A rubber gasket seals the lid of an underwater valve room. At 30 m the water pushes it inward with 0.3 MPa, and your part is what stops it from sliding into the room.

It lies on a flat ring of steel bars whose opening is 430 × 687 mm. Around it, on the same bars and centred on the same opening, lies a stop frame 6 mm thick, cut from plate, with an opening of 472 × 729 mm. The lid comes down on that frame. The gasket runs in the space between the frame and your part and needs 13 mm of width all round. The side that touches rubber must be smooth, with no sharp corner. Thirty a year, outdoors and wet.

Taking 13 mm off each side of the frame's opening puts the outer edge at 446 × 703 mm. The inner edge follows the bars' opening, 430 × 687 mm, which leaves a continuous strip 8 mm wide.

It is 6 mm thick, like the stop frame, so the lid also finds support here and the groove has one depth. The push is small: 0.3 MPa × 6 mm = 1.8 N for each millimetre of length.

The ring fits inside the stop frame's opening, so it is laser cut from the piece that falls out of that frame, in S235. It costs no plate of its own.

It is welded to the bars along its inner edge only. The bead stays 8 mm away from the rubber. The laser leaves the outer side's edges sharp above and below, which the rubber does not allow: both are deburred and rounded to a radius of 0.5 mm before the ring is welded in. The outer corners have a 6 mm radius for the gasket to bend round.

CAD program (build123d, mm):

```python
"""Gasket keeper. The groove's inner wall, welded to the bars along its inner edge; the water presses the gasket against it. z = 0 lies on the bars; the centre of their opening is at x = 0, y = 372.5."""

from build123d import *

THIN = 6
BODY_REAR = 772
STOP_T = THIN
KEEPER_W = 8
BAR_W = 50
BAR_HALF = 265
BAR_FRONT = -21
BAR_REAR = BODY_REAR - THIN


def on_bars(inset, w, outer_r, inner_r):
    """A frame w wide, so far inside the outer edges of the lid's bars."""
    with BuildSketch() as frame:
        with Locations((0, (BAR_FRONT + BAR_REAR) / 2)):
            for less, r, mode in ((inset, outer_r, Mode.ADD), (inset + w, inner_r, Mode.SUBTRACT)):
                RectangleRounded(2 * (BAR_HALF - less), BAR_REAR - BAR_FRONT - 2 * less, r, mode=mode)
    return frame.sketch


with BuildPart() as keeper:
    extrude(on_bars(BAR_W - KEEPER_W, KEEPER_W, 6, 3), amount=STOP_T)
    fillet([e for face in keeper.faces().filter_by(Axis.Z) for e in face.outer_wire().edges()], 0.5)  # the gasket bears on this side

result = keeper.part
```
